Two expansion cards lie flat at the rear of a server, on either side of an upright riser board. Design the sheet part that holds their brackets, closes the rear opening and serves as the handle for lifting the whole unit out, with up to 100 N.

Datum: rear plane, centreline, chassis underside; x is to the left, y forward.

- Bracket 1, 120 mm: screw tab's inner face at x 203, running right; flange face at y 0.8; centre 31 mm up.
- Bracket 2, 79.2 mm: tab's inner face at x 24, running left; flange face at y 6.8; centre 29.5 mm up.
- Both are 18.42 mm wide. Their tabs reach 11 mm rearwards, with an M3 screw 6.5 mm behind the part's rear face.
- The chassis rear wall ends 20 mm up. The cover lies at 42.1 mm.
- The opening above that wall runs from x 13 to 216.3. Beyond the screw tabs, separate angles under the bracket screws cover it.
- A stiff angle carrying the board comes up to 41.3 mm, at x 93 to 103, y 30 to 228.

200,000 a year, unpainted.

The top is fixed between the angle at 41.3 mm and the cover at 42.1 mm, so this is a stamping in 0.8 mm galvanised steel.

Two walls fold down from the top plate to the chassis wall at 20 mm. They stand 6 mm apart in depth because the bracket tips overlap at x 84 to 102. Each has a window 12 mm high, so a bracket covers its edges by about 3 mm. The brackets lie inside the walls, which therefore take a tug on a cable. A small guard wall behind covers the tips.

Each wall's outer end turns rearwards as a screw tab. Plain sheet would give an M3 screw under two turns of thread, so a drawn collar makes the thread 1.8 mm long.

A strip 26.5 mm wide runs forward over the angle and is welded to it, so the angle carries the lift. The strip overhangs it by 17 mm, which gives fingers an edge. Bare 0.8 mm sheet can cut a hand pulling with 100 N, so the edge has a hem from y 160 to 230, with 15 mm of sheet folded flat underneath. The fold is round and 1.6 mm thick, and stands out 0.8 mm further. A hem of 5 mm would put its own cut edge under the fingertips; this one ends 2 mm from the angle. Vents and five earthing fingers are pierced in the top. If the fingers lay flush with it, nothing would press them against the cover, so their free ends are set up by 0.5 mm. The first closing of the cover bends them partly back for good; about 0.2 mm stays as spring.

The model, in CadQuery:

```python
"""Riser cage. Here x runs to the right, so the brief's x values are negative."""

import cadquery as cq

HEIGHT = 42.9
S = 0.8
DECK = HEIGHT - S  # level on which the cover lies
M3 = 3
COLLAR_H = 1.0
REAR_LOW = 20
BRACKET_TAB = 11
TAB_SCREW = 6.5
SLOT1, SLOT2 = (-203, 0, 31), (-24, 6, 29.5)  # outer face of the screw tab, outer face of the flange, height
GRIP = ((-119.5, -94), (29, 240))
HEM, HEM_SPAN = 15, (160, 230)  # depth, and reach along the lifting edge
FINGER_RISE = 0.5  # of an earthing finger's free end above the deck


def about(middle, size):
    return middle - size / 2, middle + size / 2


def block(xs, ys, zs):
    return cq.Workplane(origin=(xs[0], ys[0], zs[0])).box(
        xs[1] - xs[0], ys[1] - ys[0], zs[1] - zs[0], centered=False
    )


def bent(plane, corners, span, t=S):
    """Sheet along a mid-thickness line, bent to an inside radius of one thickness."""
    start, corner, end = (cq.Vector(*p) for p in corners)
    a, b = (start - corner).Length, (end - corner).Length
    u, v = (start - corner).normalized(), (end - corner).normalized()
    h, r = t / 2, 1.5 * t

    def at(i, j):
        p = corner + u * i + v * j
        return p.x, p.y

    return (
        cq.Workplane(plane)
        .workplane(offset=span[0])
        .moveTo(*at(a, -h))
        .lineTo(*at(r, -h))
        .tangentArcPoint(at(-h, r), relative=False)
        .lineTo(*at(-h, b))
        .lineTo(*at(h, b))
        .lineTo(*at(h, r))
        .tangentArcPoint(at(r, h), relative=False)
        .lineTo(*at(a, h))
        .close()
        .extrude(span[1] - span[0])
    )


def collar(body, face, t=S, d=M3, h=COLLAR_H):
    """An extruded and tapped hole."""
    neck = cq.Workplane(face).circle((d + t) / 2).extrude(h)
    bore = cq.Workplane(face).workplane(offset=-t).circle(d / 2).extrude(t + h)
    return body.union(neck).cut(bore)


level, mid = DECK - S / 2, S / 2
deck = cq.Workplane("XY", origin=(0, 0, DECK - S))

cage = (
    deck.polyline([(-214, 3), (-87, 3), (-87, 9), (-23, 9), (-23, 33), (-50, 34), (-68, 47), (-93.5, 47), (-93.5, 158),
                   (-120, 158), (-210, 76), (-210, 36), (-214, 26)])
    .close()
    .extrude(S)
    .edges("|Z")
    .fillet(2)
)
cage = cage.union(block((-120, -93.5), (100, GRIP[1][1] + 0.5), (DECK - S, DECK)).edges("|Z").fillet(9))
cage = cage.union(  # hem of the lifting edge, folded flat underneath
    cq.Workplane("XZ", origin=(-120, HEM_SPAN[1], DECK - S))
    .moveTo(HEM, 0)
    .lineTo(0, 0)
    .lineTo(0, S)
    .threePointArc((-S, 0), (0, -S))
    .lineTo(HEM, -S)
    .close()
    .extrude(HEM_SPAN[1] - HEM_SPAN[0])
)

for (x, y, z), s, end in ((SLOT1, 1, -101), (SLOT2, -1, -86)):
    span = sorted((x + s * 2.5, end))
    cage = cage.union(bent("YZ", [(y + 6, level), (y + mid, level), (y + mid, REAR_LOW)], span))
    cage = cage.union(
        bent("XY", [(x + s * 5, y + mid), (x + s * mid, y + mid), (x + s * mid, y - BRACKET_TAB)], about(z, 15))
    )
    cage = collar(cage, cq.Plane(origin=(x + s * S, y - TAB_SCREW, z), xDir=(0, 1, 0), normal=(s, 0, 0)))
    cage = cage.cut(
        cq.Workplane("XY", origin=(sum(span) / 2, y + 0.6, DECK))
        .rarray(4, 1, int((span[1] - span[0]) / 4) - 1, 1)
        .rect(1.8, 3.8)
        .extrude(-2.5)
    )

cage = cage.union(bent("YZ", [(6, level), (-5, level), (-5, REAR_LOW - 2)], (-100, -88)))  # guard over the brackets' tips

# openings in the rear
rear = (-8, 8)
cage = (
    cage.cut(block((-198.5, -105), rear, about(SLOT1[2], 12)).edges("|Y").fillet(1))
    .cut(cq.Workplane("XZ", origin=(-151, 0, 22.4)).rarray(4, 1, 24, 1).rect(1.8, 1.8).extrude(8, both=True))
    .cut(block((-82, -29), rear, about(SLOT2[2], 12)).edges("|Y").fillet(1))
    .cut(block((-97, -91), rear, (34, 38)))
    .cut(cq.Workplane("XZ", origin=(-94, 0, 25.5)).rarray(4.4, 6.5, 2, 2).rect(2.2, 4).extrude(8, both=True))
)

# openings in the deck
vents = [
    (-199 + 6.3 * i, 33 + 3.9 * row)
    for row, count in enumerate((8, 9, 10, 11, 12, 13, 13, 13, 13, 13))
    for i in range(count)
]
cage = cage.cut(deck.pushPoints(vents).rect(4.6, 2.4).extrude(S))

fingers = [(x, 11, 1) for x in (-177, -152, -127)] + [(x, 19, -1) for x in (-66, -41)]  # earthing fingers
centres = [(x, y) for x, y, s in fingers]
roots = [(x + s * 7.25, y) for x, y, s in fingers]
cage = cage.cut(
    deck.pushPoints(centres)
    .slot2D(17, 6)
    .extrude(S)
    .cut(deck.pushPoints(roots).rect(3.5, 7).extrude(S))
)
for x, y, s in fingers:
    rise = FINGER_RISE * 14 / 12.8  # the slope runs on to 14 and is trimmed to the finger's length of 12.8
    slope = (
        cq.Workplane("XZ", origin=(x, y, DECK))
        .polyline([(s * 5.5, -S), (s * 5.5, 0), (-s * 8.5, rise), (-s * 8.5, rise - S)])
        .close()
        .extrude(3, both=True)
    )
    cage = cage.union(slope.intersect(cq.Workplane(origin=(x, y, DECK)).slot2D(14.6, 3.6).extrude(2 * S, both=True)))

cage = (
    cage.cut(deck.moveTo(-86, 31).circle(9).extrude(S).cut(block((-96, -90), (20, 42), (DECK - S, DECK))))
    .cut(deck.pushPoints([(-67, 36), (-83, 15), (-209, 22), (-209, 10)]).circle(3.4 / 2).extrude(S))
    .cut(block((-104, -100), (7, 26), (DECK - S, DECK)).edges("|Z").fillet(1.5))
)

result = cage
```
